- Sits between an encoder's two circuit boards: spaces them 8 mm apart, keeps dust from the code disc and aims the light.
- Datum: the lower board's top and the shaft axis.
- Boards: Ø34.8, cut flat 14.4 above the axis. Both have 1.5 mm holes at radius 15, at 158 and 335°, and are 1 thick.
- Three M2 screws pass through at radius 14.9, at 42, 180 and 312°. Two more heads, 4 across and 1.6 high, lie on the lower board at 21 and 215°.
- Disc: 24 across, turning between 1.1 and 2.1.
- Emitter: can Ø4.7, rim Ø5.4, hanging 0.5 below the upper board at radius 10, 0°.
- Sensor, with its mask on top: on the lower board at radius 10, 0°, 0.9 high. This board is shifted by up to 0.2 each way to align the mask with the shaft.
- A connector 11.4 × 2.1 stands 13.7 below the axis.
- Cover round it: bore about 35.7. Air at 95 °C.
- Annual number: 50,000.

One moulding in black PBT-GF30 takes on all three jobs, though it keeps dust from the disc only with the help of clean assembly and two pieces of tape, which the assembly has yet to gain; it stands the heat and stops stray light.

A 1.2 mm wall follows the boards' outline, 8 mm high, and so clears both disc and connector. Columns inside it take the three screws, which clamp board, holder and board in one stack.

Two pegs on each face, 1.42 mm thick at the root, enter the boards' 1.5 mm holes. The emitter thus follows the sensor when the lower board is aligned. Its tube is 7.6 mm across, joined to the wall by a short web, and stops 0.6 mm above the disc. The bore is stepped for can and rim.

Two notches, 4.8 mm wide and 2.1 mm high, clear the lower screw heads. They break through the wall, and the heads fill only part of these openings. Left open, a gap 0.5 mm high over each head, level with the disc, would let in dust that is loose under the cover. Notches closed on the outside do not fit: with the board shifted by 0.2 mm a head reaches out to radius 17.1, and the wall's foot ends at 17.3. Before the holder is made, the assembly must therefore gain two pieces of polyimide tape, 9 × 5 mm and at most 0.1 mm thick, to shut the openings. They are stuck on from the lower board's edge up onto the wall, after the three screws are tightened and before the cover goes on, and stay about 0.15 mm clear of the cover even when the board is fully shifted. The tape leaves one way open: the disc's hub has an 8.4 mm sleeve in a 10.4 mm hole in the lower board, about 1 mm clear all round. That hole cannot shrink, since a 10 mm shim goes in through it, so the encoder must also be put together from cleaned parts, in clean air, until the cover is on.

The mould parts on the top face. Draft is 0.75° on the walls, and steeper on pegs and notches.

CAD program (CadQuery, mm):

```python
"""Optics holder. Dust ring round the disc, spacer between the boards, and seat of the emitter; its pegs stand in both boards, so that the beam follows the mask."""

import math
import cadquery as cq

MOULD_DRAFT, SHUT_OFF_DRAFT = 1, 4
FLANGE_T = 7
PAD_T = 1
FRAME_AT, FRAME_L = FLANGE_T + PAD_T, 54
BOARD_T = 1
BRACKET_AT, BRACKET_T = FRAME_AT + FRAME_L, 3.5
COVER_AT = BRACKET_AT + BRACKET_T
COLLAR_H = 4.3
POST_RISE = 0.7
DETECTOR_BOARD_AT = COVER_AT + COLLAR_H + POST_RISE
HOLDER_AT, HOLDER_H = DETECTOR_BOARD_AT + BOARD_T, 8
ENCODER_D, ENCODER_FLAT, HOLDER_WALL = 34.8, 14.4, 1.2
ENCODER_SCREW_R, ENCODER_SCREW_ANGLES, DETECTOR_SCREW_ANGLES, ENCODER_BOSS_D = 14.9, (42, 180, 312), (21, 215), 4
ENCODER_HOLE = 2.4  # leaves 0.2 each way to align the mask
HEAD_NOTCH_W, HEAD_NOTCH_H = 4.8, 2.1
LOCATOR_R, LOCATOR_ANGLES, LOCATOR_D, LOCATOR_BOSS_D = 15, (158, 335), 1.5, 3.4
TRACK_R = 10
LED_D = 4.7
LED_RIM_D = 5.4
LED_RIM_H = 0.3
LED_STAND_OFF = 0.5
LED_TUBE_D, LED_TUBE_AT = 7.6, 74.2


def polar(r, angle):
    return r * math.cos(math.radians(angle)), r * math.sin(math.radians(angle))


def tan(angle):
    return math.tan(math.radians(angle))


ENCODER_SCREWS = [polar(ENCODER_SCREW_R, a) for a in ENCODER_SCREW_ANGLES]
LOCATORS = [polar(LOCATOR_R, a) for a in LOCATOR_ANGLES]


def taper(places, d, z0, z1, draft):
    """Discs raised from z0 to z1, narrowing by the draft."""
    r0, r1 = d / 2, d / 2 - abs(z1 - z0) * tan(draft)
    low, high = (r0, r1) if z1 > z0 else (r1, r0)
    cone = cq.Solid.makeCone(low, high, abs(z1 - z0), cq.Vector(0, 0, min(z0, z1)), cq.Vector(0, 0, 1))
    return cq.Workplane("XY").pushPoints(places).eachpoint(lambda loc: cone.moved(loc))


def flatted_cone(r0, r1, flat0, flat1):
    """A cone as high as the holder, with a flat at flat0 at the bottom and flat1 at the top."""
    cone = cq.Workplane(obj=cq.Solid.makeCone(r0, r1, HOLDER_H)).rotate((0, 0, 0), (0, 0, 1), 90)
    keep = (
        cq.Workplane("YZ")
        .polyline([(-ENCODER_D, 0), (flat0, 0), (flat1, HOLDER_H), (-ENCODER_D, HOLDER_H)])
        .close()
        .extrude(ENCODER_D, both=True)
    )
    return cone.intersect(keep)


def holder_notch(angle):
    """Room for the head of a detector board's screw; the openings in the wall need tape at assembly."""
    return (
        cq.Workplane("XY")
        .center(ENCODER_SCREW_R + HEAD_NOTCH_W / 2, 0)
        .rect(2 * HEAD_NOTCH_W, HEAD_NOTCH_W)
        .extrude(HEAD_NOTCH_H, taper=SHUT_OFF_DRAFT)
        .rotate((0, 0, 0), (0, 0, 1), angle)
    )


draft, tube, seat = MOULD_DRAFT * 0.75, LED_TUBE_AT - HOLDER_AT, HOLDER_H - LED_STAND_OFF - LED_RIM_H - 0.1
lean = HOLDER_H * tan(draft)

holder = flatted_cone(ENCODER_D / 2 - lean, ENCODER_D / 2, ENCODER_FLAT - lean, ENCODER_FLAT)
inner_r, inner_flat = ENCODER_D / 2 - HOLDER_WALL, ENCODER_FLAT - HOLDER_WALL
cavity = flatted_cone(inner_r, inner_r - lean, inner_flat, inner_flat - lean)
for places, d in ((ENCODER_SCREWS, ENCODER_BOSS_D + 0.4), (LOCATORS, LOCATOR_BOSS_D)):
    cavity = cavity.cut(taper(places, d + 2 * lean, HOLDER_H, 0, draft))
holder = holder.cut(cavity)

# bracket of the emitter: a tube and a rib to the wall
rib_top = 1.5 * HOLDER_WALL / 2
rib_bottom = rib_top - (HOLDER_H - tube) * tan(draft)
rib = (
    cq.Workplane("YZ", origin=(TRACK_R, 0, 0))
    .polyline([(-rib_bottom, tube), (rib_bottom, tube), (rib_top, HOLDER_H), (-rib_top, HOLDER_H)])
    .close()
    .extrude(ENCODER_D / 2 - HOLDER_WALL / 2 - TRACK_R)
)
bracket = taper([(TRACK_R, 0)], LED_TUBE_D, HOLDER_H, tube, draft).union(rib)
holder = (
    holder.union(bracket)
    .cut(taper([(TRACK_R, 0)], LED_D + 0.2, seat, tube, draft))
    .cut(taper([(TRACK_R, 0)], LED_RIM_D + 0.2, HOLDER_H, seat, draft))
    .cut(taper(ENCODER_SCREWS, ENCODER_HOLE + 2 * lean, 0, HOLDER_H, draft))
)
for angle in DETECTOR_SCREW_ANGLES:
    holder = holder.cut(holder_notch(angle))
holder = holder.union(taper(LOCATORS, LOCATOR_D - 0.08, 0, -BOARD_T, 5 * MOULD_DRAFT))
holder = holder.union(taper(LOCATORS, LOCATOR_D - 0.08, HOLDER_H, HOLDER_H + BOARD_T, 5 * MOULD_DRAFT))

result = holder
```
